Job: the pull rod of a spring balancer on a robot's shoulder. It joins the plate that squeezes the springs to a rod end on the arm, and slides in two bronze bushes of 40 mm bore.

All distances are from the centre of the rod end's eye. The rod end starts at 85 mm and has an M35 × 1.5 thread up to 49. The spring plate's face is at 505, with an M35 × 1.5 thread 46 deep behind it. As the arm swings, the bushes travel along the rod: the outer end of the front one between 93 and 304, the back end of the rear one between 210 and 421.

The pull is 23 kN at rest and 40 kN at full lean, and never drops to zero. The front part slides in and out of a dusty hall, three shifts a day. Quantity: 800 a year.

The bushes touch the rod anywhere from 93 to 421 mm, so the sliding surface has to be unbroken over that length. It runs from 88 to 505 mm at 39.92 mm diameter, which leaves 0.08 mm of play.

At 505 it ends in a shoulder that seats on the spring plate and squares the rod to it. The M35 end beyond is 43 mm long and stops 3 mm short of the plate's last thread. The front thread ends at 50 mm, using nearly all of the rod end's.

Both threads run out in 32.7 mm grooves, the weakest sections: 40,000 N / 840 mm² = 48 MPa. Strength is therefore easy, and wear decides the surface. The rod is turned from bright 42CrMo4 bar, ground, and hard-chromed 20 µm thick with the threads masked, so that dust dragged into the bushes doesn't score it.

The model, in CadQuery:

```python
"""Piston rod."""

import cadquery as cq

PLAY = 0.04
ROD_D = 40
ROD_THREAD = 35
EYE_REACH = 85

ROD_SHOULDER, ROD_ENDS = -505, (-548, ROD_THREAD - EYE_REACH)
ROD_RELIEFS = [(ROD_THREAD - 2.3, ROD_SHOULDER - 3, ROD_SHOULDER), (ROD_THREAD - 2.3, -EYE_REACH - 3, -EYE_REACH)]


def relief(d, start, end):
    """The groove in which a thread runs out."""
    return cq.Workplane("YZ", origin=(start, 0, 0)).circle(d / 2 + 2).circle(d / 2).extrude(end - start)


lead = 1
thread_r = ROD_THREAD / 2
rod_r = ROD_D / 2 - PLAY
rod_end = ROD_RELIEFS[1][1]

piston_rod = (
    cq.Workplane("XY")
    .polyline([
        (ROD_ENDS[0], 0),
        (ROD_ENDS[0], thread_r - lead),
        (ROD_ENDS[0] + lead, thread_r),
        (ROD_SHOULDER, thread_r),
        (ROD_SHOULDER, rod_r - lead),
        (ROD_SHOULDER + lead, rod_r),
        (rod_end - lead, rod_r),
        (rod_end, rod_r - lead),
        (rod_end, thread_r),
        (ROD_ENDS[1] - lead, thread_r),
        (ROD_ENDS[1], thread_r - lead),
        (ROD_ENDS[1], 0),
    ])
    .close()
    .revolve(360, (0, 0, 0), (1, 0, 0))
)
for groove in ROD_RELIEFS:
    piston_rod = piston_rod.cut(relief(*groove))

result = piston_rod
```
